- In a floor robot's dock, two wet mop pads are scrubbed clean on this part. It must also catch hair before the drain and lift out for rinsing.
- Datum: x from the dock's centre plane, y back from the station's shell joint, z from the floor.
- Pads: 132 across, axes at x = ±68, y = 73, turning at 180 rpm with 6 N each. The robot's floor plane is at z = 16.5 there and rises 1.5 degrees toward the back.
- Basin: floor at z = 7; ends of radius 69.7 about the pad axes, joined by straight sides. Three bays run back at least to y = 155.7: half width 11.7 at x = ±50, and 14.7 at x = 0.
- Drain sump under x = 0, from y = 98 backward, 28.8 wide.
- Four water jets come forward from the back wall at x = ±44 and ±56, z = 29. Their fixed nozzles, up to 5.9 thick, reach forward to y = 145.8. The robot's underside is at about z = 40 there.
- Water to 70 °C with detergent, in doses of 120 ml.
- 200,000 needed yearly.

Hot water and detergent suit polypropylene, and one injection moulding can be tray, scrubber and sieve together. The tray follows the basin with 0.7 clearance at the floor, and needs no fasteners. The nozzles reach 9 over its back edge and stop a straight lift after 8, so it comes out front first: tip the front up, draw the tray 10 forward, then lift. It goes in the opposite way. Its rim ends 0.5 under the robot's floor plane.

Each pad gets seven radial ribs, 2 thick at the root, from radius 12 to 62. They end at the floor plane, where the pad presses on them. The eighth place is left for the water.

The jets strike a U-shaped cup just behind each pad, 4 higher than the jets. From it a channel about 5 wide leads to within 16 of the pad axes' line, so fresh water rises against the pad's face instead of running straight to the drain.

Over the sump the 2 mm floor has 14 slots of 1.2 x 20. They pass water and hold back hair.

The model, in CadQuery:

```python
"""Washboard."""

import math
import cadquery as cq

DRAFT, FINE_DRAFT = 1.0, 0.6
DOCK_Y, DOCK_Z, DOCK_TILT = -24, 14, 1.5
MOP_AT = (68, 97)
BASIN_Y = MOP_AT[1] + DOCK_Y
BASIN_R = 70
BASIN_Z = 7
SUMP_Y = 112
SUMP_R = 15
SIEVE_SLOT = 1.2
CUP_X = 50
CUP_HALF = 11
CUP_Y0 = 141
CUP_Y1 = 155
JET_Z = 29


def rect(x0, x1, y0, y1, r):
    return (
        cq.Sketch()
        .push([((x0 + x1) / 2, (y0 + y1) / 2)])
        .rect(x1 - x0, y1 - y0)
        .reset()
        .vertices()
        .fillet(r)
    )


def prism(sketch, root, tip, draft=DRAFT):
    """A solid from the level root to the level tip, narrowing toward the tip."""
    solid = cq.Workplane("XY", origin=(0, 0, root)).placeSketch(sketch).extrude(abs(tip - root), taper=draft)
    return solid if tip > root else solid.mirror("XY", (0, 0, root))


def floor_level(y):
    return DOCK_Z + (y - DOCK_Y) * math.tan(math.radians(DOCK_TILT))


def under_floor(drop=0):
    return (
        cq.Workplane("YZ")
        .polyline([(-260, -30), (260, -30), (260, floor_level(260) - drop), (-260, floor_level(-260) - drop)])
        .close()
        .extrude(240, both=True)
    )


def tray_outline(grow):
    """The washboard's plan: under both pads, with a cup under each pair of jets and a tongue over the sump."""
    r = BASIN_R - 1 + grow
    x_end, y0, y1 = MOP_AT[0], BASIN_Y - r, BASIN_Y + r
    outline = (
        cq.Workplane("XY")
        .moveTo(-x_end, y0)
        .lineTo(x_end, y0)
        .threePointArc((x_end + r, BASIN_Y), (x_end, y1))
    )
    for x, half in ((CUP_X, CUP_HALF), (0, SUMP_R - 1), (-CUP_X, CUP_HALF)):
        outline = (
            outline.lineTo(x + half + grow, y1)
            .lineTo(x + half + grow, CUP_Y1 + grow)
            .lineTo(x - half - grow, CUP_Y1 + grow)
            .lineTo(x - half - grow, y1)
        )
    outline = outline.lineTo(-x_end, y1).threePointArc((-x_end - r, BASIN_Y), (-x_end, y0)).close()
    return cq.Sketch().face(outline.val())


# a tray that lifts out: all wash water leaves through its sieve
top, wall = BASIN_Z + 2, 1.8
p = prism(tray_outline(0), BASIN_Z, 20).intersect(under_floor(0.5))
p = p.cut(prism(tray_outline(0.4 - wall), 20, top))

rib = prism(rect(12, 62, -1, 1, 0.9), top, 20)
for s in (-1, 1):
    for k in range(2, 9):
        placed = rib.rotate((0, 0, 0), (0, 0, 1), 90 + s * (45 * k - 22.5)).translate((s * MOP_AT[0], BASIN_Y, 0))
        p = p.union(placed.intersect(under_floor()))

for x in (-CUP_X, CUP_X):  # the jets strike a baffle, and a trough takes their water under the pad, against its face
    trough = prism(rect(x - 4.6, x + 4.6, BASIN_Y + 14, CUP_Y0 + 1, 2), top, 20)
    p = p.union(trough.intersect(under_floor()))
    outer, inner = CUP_HALF - 0.3, CUP_HALF - 2.3
    cup = cq.Sketch().polygon(
        [
            (x - outer, CUP_Y0),
            (x + outer, CUP_Y0),
            (x + outer, CUP_Y1 - 3),
            (x + inner, CUP_Y1 - 3),
            (x + inner, CUP_Y0 + 2),
            (x - inner, CUP_Y0 + 2),
            (x - inner, CUP_Y1 - 3),
            (x - outer, CUP_Y1 - 3),
            (x - outer, CUP_Y0),
        ]
    )
    p = p.union(prism(cup, top, JET_Z + 4, FINE_DRAFT))
    p = p.cut(prism(rect(x - 2.8, x + 2.8, BASIN_Y + 15.8, CUP_Y0 + 4, 1), JET_Z + 5, top))

sieve = (
    cq.Workplane("XY", origin=(0, 0, BASIN_Z))
    .pushPoints([(x, y + 10) for x in range(-9, 10, 3) for y in (SUMP_Y - 6, SUMP_Y + 17)])
    .rect(SIEVE_SLOT, 20)
    .extrude(top - BASIN_Z)
)
result = p.cut(sieve)
```
